Sloping floor of a food store in a pet feeder; the food slides rearward over it and drops to a ramp. Data: x from the middle, y from the front face, z from the floor.

- Side walls: inner faces at x ±149.2. M5 screws from outside at (y, z) 45.4, 299 and 145.3, 166.4.
- Front panel: inner face at y 1.8, M5 screws from the front at x ±72.5, z 352. All threads are in the baffle; nut heads stand 0.3 proud.
- The ramp's upper face starts at y 124, z 51 and rises rearward at 26°. Kibble of 12 mm needs four times its size to pass, and rests at 25 to 30°.
- A flap hangs below, on an axis at y 13.2, z 326, and reaches 242 from it. It swings inward at least 35° and must miss the heap. Its two hinges, at x ±77, have leaf holes 24 apart and 8.5 from the axis.
- Load 111 N of food. Damp. 4,000 a year.

The side screws lie on a line at 53°, so the plate takes that slope, steep enough for kibble to slide. It is 0.76 galvanised steel, laser-cut, folded and powder-coated.

Its length decides two things. At 273 the lower edge stands 48.7 from the ramp, just over 4 × 12. From that edge a 25° heap passes 4 under the flap's arc. A shorter plate widens the throat but lifts the heap into the flap.

An upright tab of 18 meets the front panel. Side flanges of 15 turn up along the walls, carry the nuts and stiffen the plate. The nuts stand 7.5 from the flange's edge, which is tight. A flange of 18 would make that 10.5 and, lying along the wall, would take less than 2 cm³ from the food.

The free lower edge is hemmed on the underside, so the food meets no ledge. Its 6 mm tail ends short of the open flap. The hinges screw to the underside through 3.4 holes, and the flap stops against that same face.

CAD program (CadQuery, mm):

```python
"""Baffle, drawn with its slope laid level.

The origin is the outside corner of the tab's bend, and y runs down the slope.
In the feeder that corner stands at y 2.1, z 344, and the plate falls rearward at 53 degrees.
"""

from math import cos, radians, sin, tan
import cadquery as cq

T, R = 0.76, 0.8
FLANGE = 15
RELIEF = 2  # a flange ends this far from the outside of the next one
M3_HOLE = 3.4
NUT_HOLE = 7
NUT_HEAD = 0.3
INSET = T + NUT_HEAD  # from the outside of the body to the outside of an inner panel
WIDTH = 300
TRAY_W = WIDTH - 2 * INSET
PANEL_W = TRAY_W - 2 * RELIEF
CROSS_SCREW_X = 72.5
TAB, TAB_SCREW = 18, 8  # upright flange at the front panel
BAFFLE_ANGLE, BAFFLE_SCREWS = 53, (62, 228)
BAFFLE_L = 273
BAFFLE_HEM = 6  # stiffens the edge of the throat, on the side away from the food, and ends clear of the open flap
HINGE_X = 77
HINGE_DOWN = 21  # the fixed leaves lie under the baffle
LEAF_PITCH = 24
LEAF_HOLE = 8.5
HANDS = (1, -1)  # right, left
LEAF_XS = [h * HINGE_X + k * LEAF_PITCH / 2 for h in HANDS for k in HANDS]


def channel(width, height, start, end, t=T, r=R):
    """A U of these outside sizes on z = 0, from y = start to end."""
    outside = (
        cq.Workplane("XY", origin=(0, start, 0))
        .box(width, end - start, height, centered=(True, False, False))
        .edges("|Y and <Z")
        .fillet(r + t)
    )
    inside = (
        cq.Workplane("XY", origin=(0, start, t))
        .box(width - 2 * t, end - start, height, centered=(True, False, False))
        .edges("|Y and <Z")
        .fillet(r)
    )
    return outside.cut(inside)


# Upper half of the panel, with the tab bent up from its end
s, c = sin(radians(BAFFLE_ANGLE)), cos(radians(BAFFLE_ANGLE))
tab = (-TAB * s, TAB * c)
corner = (T * tan(radians((90 - BAFFLE_ANGLE) / 2)), T)  # inside of the bend
panel = (
    cq.Workplane("YZ")
    .polyline([
        tab,
        (0, 0),
        (BAFFLE_L / 2, 0),
        (BAFFLE_L / 2, T),
        corner,
        (tab[0] + T * c, tab[1] + T * s),
    ])
    .close()
    .extrude(PANEL_W / 2, both=True)
    .edges(cq.selectors.NearestToPointSelector((0, 0, 0)))
    .fillet(R + T)
    .edges(cq.selectors.NearestToPointSelector((0, *corner)))
    .fillet(R)
)

# Lower half, with the hem folded back underneath
bend_y = BAFFLE_L - R - T
hem = (
    cq.Workplane("YZ")
    .moveTo(BAFFLE_L / 2, 0)
    .lineTo(bend_y, 0)
    .threePointArc((bend_y + R, -R), (bend_y, -2 * R))
    .lineTo(bend_y - BAFFLE_HEM, -2 * R)
    .lineTo(bend_y - BAFFLE_HEM, -2 * R - T)
    .lineTo(bend_y, -2 * R - T)
    .threePointArc((BAFFLE_L, -R), (bend_y, T))
    .lineTo(BAFFLE_L / 2, T)
    .close()
    .extrude(PANEL_W / 2, both=True)
)

baffle = panel.union(hem).union(
    channel(TRAY_W, FLANGE, RELIEF / 2, BAFFLE_L - BAFFLE_HEM - 2 * RELIEF)
)

# Nut holes through both side flanges
flange_holes = (
    cq.Workplane("YZ")
    .pushPoints([(y, FLANGE / 2) for y in BAFFLE_SCREWS])
    .circle(NUT_HOLE / 2)
    .extrude(WIDTH / 2, both=True)
)

# Nut holes through the tab
tab_holes = (
    cq.Workplane(cq.Plane(origin=(0, 0, 0), xDir=(1, 0, 0), normal=(0, -c, -s)))
    .pushPoints([(h * CROSS_SCREW_X, TAB_SCREW) for h in HANDS])
    .circle(NUT_HOLE / 2)
    .extrude(5, both=True)
)

# Screw holes for the hinge leaves
hinge_holes = (
    cq.Workplane("XY")
    .pushPoints([(x, HINGE_DOWN - LEAF_HOLE) for x in LEAF_XS])
    .circle(M3_HOLE / 2)
    .extrude(5, both=True)
)

result = baffle.cut(flange_holes).cut(tab_holes).cut(hinge_holes)
```
